- Takes the end thrust between two concentric bevel pinions in a robot's wrist, and sets how deep the inner one meshes.
- Inner pinion: Ø16 mm stem. Its flat back is Ø27 mm, 18.5 mm from the gears' apex.
- Outer pinion: steel nose with a flat face from Ø22 to about Ø35 mm, 21.05 mm from the apex. Its own shims move it by up to 0.2 mm either way.
- Thrust: about 110 N at peak torque, and 47 N at the continuous torque.
- The pinions turn against each other at up to 5,200 rpm, in grease.
- Tooth contact must be adjusted for each gearbox at the bench.
- 1,500 a year.

Two hardened steel faces would rub here at speed, so a softer bearing metal goes between them. Phosphor bronze runs well against steel in grease, and hard strip can be laser-cut to a flat ring, of which only the thickness is left to finish.

The outside is 27 mm, the full width of the inner pinion's back. Against the outer pinion the washer bears between Ø22 and Ø27, which is 192 mm². The peak thrust makes 110 / 192 = 0.6 MPa. At 5,200 rpm the faces rub at 6.7 m/s, so pressure times speed peaks at 3.8 MPa·m/s. That is twice the 1.8 or so that greased bronze stands in steady running, and is borne only for the moments when peak torque and top speed meet. At the continuous torque it is 47 / 192 × 6.7 = 1.6 MPa·m/s, which is just within. The bore of 16.3 mm leaves the stem free.

The washer is made 2.8 mm thick, ground from 3 mm strip. Lapping it thinner lets the inner pinion back away from the apex until the teeth bear correctly. The adjustment is thus made on a plain ring and not on the gears.

The outer pinion's shims set the gap between 2.35 and 2.75 mm. In the widest gap a 2.5 mm washer would leave the inner pinion 0.25 mm too far from the apex, which no lapping mends. From 2.8 mm, lapping takes off 0.25 mm in the nominal gap of 2.55 mm, and between 0.05 and 0.45 mm over the whole range.

This asks for a change to the inner pinion. The snap ring on its stem stops against a bearing in the outer pinion, and leaves room for a washer of 2.65 mm at most, so that wider gaps can't be served. The inner pinion's designer is asked to cut the ring's groove 0.2 mm farther from the apex, which makes room for 2.85 mm. In the nominal gap the ring then stands 0.3 mm clear of the bearing. That does no harm, as the load on the teeth pushes the inner pinion onto the washer whichever way it turns.

The model, in OpenSCAD:

```openscad
// Thrust washer. Between the inner pinion and the nose of the outer one; lapped at the bench until the teeth bear right.
// z = 0 is the face on the inner pinion's back, 18.5 mm from the gears' apex, and z points away from the apex.

$fn = 96;

STEM_NEEDLE = [16, 22, 12];
THRUST_WASHER = [27, 2.8];  // outside; thickness before lapping, which fits it to a gap of 2.35 to 2.75
eps = 0.01;

// A round tube from z0 to z1.
module sleeve(outside, bore, z0, z1) {
    translate([0, 0, z0])
        difference() {
            cylinder(d = outside, h = z1 - z0);
            translate([0, 0, -eps])
                cylinder(d = bore, h = z1 - z0 + 2 * eps);
        }
}

sleeve(THRUST_WASHER[0], STEM_NEEDLE[0] + 0.3, 0, THRUST_WASHER[1]);
```
